Two small blades fold into one side of a pocket knife from opposite ends. One spring in the back must serve both. Datum: midway between pivots, Y toward the opening side, mm.

- Only anchor: a 2.46 pin at (0, −5.8).
- Tangs turn at (±35.5, 0), 2.36 thick. At rest each tang's flat lies 3.2 from its pivot, tilted up outward 6° right and 9.5° left, with a stop 4 beyond the pivot. In mid-swing each pushes the spring out 0.8 more; both may do so together.
- Shut blades land at (23.7, −4.0) and (−24.7, −4.1); their edges stay above y = −2.0.
- Back flush through (−24, −7.6), (−12, −8.3), (0, −8.3), (12, −7.9), (23, −7.2), and at the ends 6 from each pivot, parallel to the tang's flat.
- Side plates 2.4 apart at the pin.
- Force on each tang at rest: 100 to 150 N. Endwise load: 700 N.
- Yearly need: 100,000.

With a single pin the spring is free to rock, so each tang supplies the reaction for the other. The two deflections therefore add up. Cutting each arm 0.6 mm inside the back line gives 1.2 mm in total, and at about 93 N/mm that is some 110 N on each tang.

The hard case is both blades half open. The total is then 2.8 mm and each end carries 260 N. At the pin the section is 5 mm deep with a 2.5 mm hole, a modulus of 8.75 mm³, so the stress is 260 × 35.5 / 8.75, about 1,060 MPa. Spring steel tempered to about 47 HRC stands that; more preload would eat into the margin.

The arms taper smoothly from 5 mm at the pin through 4.1 mm to 2.8 mm at the ends, without notches. Each end face is square to its own tang's tilt.

The spring is blanked, shaved, reamed, tempered and ground. It keeps 2.4 mm for 3.5 mm either side of the pin, to space the plates, and 2.36 mm elsewhere.

CAD program (OpenSCAD, mm):

```openscad
// Double spring.

$fn = 96;

RIGHT = 1;
LEFT = -1;
PIVOT_X = 35.5;
PIVOT_TO_BACK = 6;  // and to each spine, so that an open blade is flush with the back
function back_rise(end) = end == RIGHT ? 6 : 9.5;  // degrees at each end of the serpentine back
ROWS = [[-24, -7.6], [-12, -8.3], [0, -8.3], [12, -7.9], [23, -7.2]];  // x, back
CENTRE_PIN = [0, -5.8];
SPRING_T = 2.4;  // where a spring spaces the liners
TANG_T = 2.36;  // tangs and the springs' arms, which run with 0.04 of side play
BOLSTER_IN = 4;
BOLSTER_DROP = 1.1;  // its middle line lies below the pivot
BOLSTER_TAPER = 3;  // degrees a side
PIN_HOLE = 2.5;
SHOULDER = 4;  // from the pivot to the open stop
SPRING_TIP = 2.8;  // depth of a spring's end, and height of the shoulder
TANG_FLAT = PIVOT_TO_BACK - SPRING_TIP;
WAIST = [2.5, -2.4];  // the tang falls away between heel and kick
KICK_R = 0.6;
SHOULDER_R = 0.8;
SPRING_ROOT = [4, -6.3];  // where an arm starts to bend
SPRING_DEPTH = 4.1;
SPRING_EYE = 2.5;
SPRING_PAD = 3.5;  // a spring keeps its full thickness this far from the centre pin
SPLINE_STEPS = 24;  // facets between two points of a spline

// Blades: end, shut, preload, kick, choil
SHEEPSFOOT = [RIGHT, 4, 0.6, [11.8, -4.9], [13.4, -2.1]];
PEN = [LEFT, -1, 0.6, [11.3, -4], [12.5, 0.5]];


function unit(v) = v / norm(v);

function reversed(list) = [for (i = [len(list) - 1 : -1 : 0]) list[i]];

// A point turned in the XY plane by an angle in degrees.
function turned(point, angle, about = [0, 0]) =
    let (d = point - about, c = cos(angle), s = sin(angle))
    about + [d.x * c - d.y * s, d.x * s + d.y * c];

// A point given from a pivot, x outward, in a frame that rises by angle.
function at_end(end, point, angle) =
    let (p = turned(point, angle))
    [end * (PIVOT_X + p.x), p.y];

// A point on the bolster's back, x outward from the pivot.
function bolster_corner(x) =
    let (half = PIVOT_TO_BACK / cos(BOLSTER_TAPER) - BOLSTER_DROP - x * tan(BOLSTER_TAPER))
    [x, -half - BOLSTER_DROP];

function seam(end) = at_end(end, bolster_corner(-BOLSTER_IN), back_rise(end) - BOLSTER_TAPER);

BACK = [seam(LEFT), each ROWS, seam(RIGHT)];

// Degrees that a spring's arm turns about its root to move by lift under the pivot.
function arm_angle(lift) = lift / (PIVOT_X - SPRING_ROOT.x) * 180 / PI;

MID_BACK = BACK[floor(len(BACK) / 2)];
EYE_TOP = CENTRE_PIN + [0, SPRING_EYE];


// Running chord length at each point.
function chords(p, i = 0, s = 0) =
    i == len(p) - 1 ? [s] : [s, each chords(p, i + 1, s + norm(p[i + 1] - p[i]))];

// Position and velocity at time u of the polynomial through points i to j.
function through(p, t, u, i, j) =
    i == j ? [p[i], [0, 0]] :
    let (
        a = through(p, t, u, i, j - 1),
        b = through(p, t, u, i + 1, j),
        w = t[j] - t[i]
    )
    [
        ((u - t[i]) * b[0] - (u - t[j]) * a[0]) / w,
        (b[0] - a[0] + (u - t[i]) * b[1] - (u - t[j]) * a[1]) / w
    ];

// A tangent given the size of a velocity.
function scaled(tangent, v) =
    tangent * (abs(v.x) + abs(v.y)) / (abs(tangent.x) + abs(tangent.y));

// Velocities at all points that keep the curvature continuous.
// The one before point i is a - c * (the one at i).
function velocities(p, t, last, a, c = 0, i = 1) =
    i == len(p) - 1 ? [a - c * last, last] :
    let (
        h0 = t[i] - t[i - 1],
        h1 = t[i + 1] - t[i],
        r = 3 * (h1 / h0 * (p[i] - p[i - 1]) + h0 / h1 * (p[i + 1] - p[i])),
        k = 2 * (h0 + h1) - h1 * c,
        rest = velocities(p, t, last, (r - h1 * a) / k, h0 / k, i + 1)
    )
    [a - c * rest[0], each rest];

// A smooth cubic curve through four or more points, with optional tangents at its ends.
function spline(p, tangents = undef) =
    let (
        n = len(p) - 1,
        t = chords(p),
        first = is_undef(tangents)
            ? through(p, t, t[0], 0, 3)[1]
            : scaled(tangents[0], through(p, t, t[0], 0, 2)[1]),
        last = is_undef(tangents)
            ? through(p, t, t[n], n - 3, n)[1]
            : scaled(tangents[1], through(p, t, t[n], 0, 2)[1]),
        v = velocities(p, t, last, first)
    )
    [
        for (i = [0 : n - 1], step = [0 : SPLINE_STEPS - 1])
            let (s = step / SPLINE_STEPS, h = t[i + 1] - t[i])
            p[i] * (1 + 2 * s) * pow(1 - s, 2)
                + p[i + 1] * s * s * (3 - 2 * s)
                + v[i] * h * s * pow(1 - s, 2)
                - v[i + 1] * h * s * s * (1 - s),
        p[n]
    ];


// The lowest point of the shut blade's rounded kick.
function kick_landing(blade) =
    let (
        kick = blade[3],
        u = unit(WAIST - kick),
        v = unit(blade[4] - kick),
        centre = turned(kick + (u + v) * KICK_R / abs(cross(u, v)), blade[1])
    )
    [blade[0] * (PIVOT_X - centre.x), centre.y - KICK_R];

// The unstrained arm, from the middle outward: points of its back, of its inside, and round its end.
// Strained by its preload it is flush with the back, and meets the tang's heel and the kick of the shut blade.
function spring_points(blade) =
    let (
        end = blade[0],
        back = [for (p = end == RIGHT ? BACK : reversed(BACK)) if (p.x * end > 0) p],
        inside = [back[0] + [0, SPRING_DEPTH], kick_landing(blade)],
        corners = [
            [-SHOULDER, -TANG_FLAT],
            for (i = [0 : 24])
                let (a = 90 - i * 90 / 24)
                [SHOULDER - SHOULDER_R, -TANG_FLAT - SHOULDER_R] + SHOULDER_R * [cos(a), sin(a)],
            [SHOULDER, -PIVOT_TO_BACK]
        ],
        tip = [for (p = corners) at_end(end, p, back_rise(end))],
        root = [end * SPRING_ROOT.x, SPRING_ROOT.y],
        angle = end * arm_angle(blade[2])
    )
    [for (points = [back, inside, tip]) [for (p = points) turned(p, angle, root)]];

// The arm's inside and end, from just beyond the top of the eye outward.
function arm_outline(blade) =
    let (
        points = spring_points(blade),
        inside = points[1],
        tip = points[2],
        curve = spline([EYE_TOP, each inside, tip[0]], [[blade[0], 0], tip[1] - tip[0]])
    )
    [
        for (i = [1 : len(curve) - 1]) curve[i],
        for (i = [1 : len(tip) - 1]) tip[i]
    ];

module double_spring_outline() {
    back = spring_points(SHEEPSFOOT)[0];
    pen_back = spring_points(PEN)[0];
    polygon([
        each spline([each reversed(pen_back), MID_BACK, each back]),
        each reversed(arm_outline(SHEEPSFOOT)),
        EYE_TOP,
        each arm_outline(PEN)
    ]);
}


intersection() {
    linear_extrude(2 * SPRING_T, center = true)
        difference() {
            double_spring_outline();
            translate(CENTRE_PIN) circle(d = PIN_HOLE);
        }
    union() {
        cube([4 * PIVOT_X, 4 * PIVOT_TO_BACK, TANG_T], center = true);
        // pad
        cube([2 * SPRING_PAD, 4 * PIVOT_TO_BACK, SPRING_T], center = true);
    }
}
```
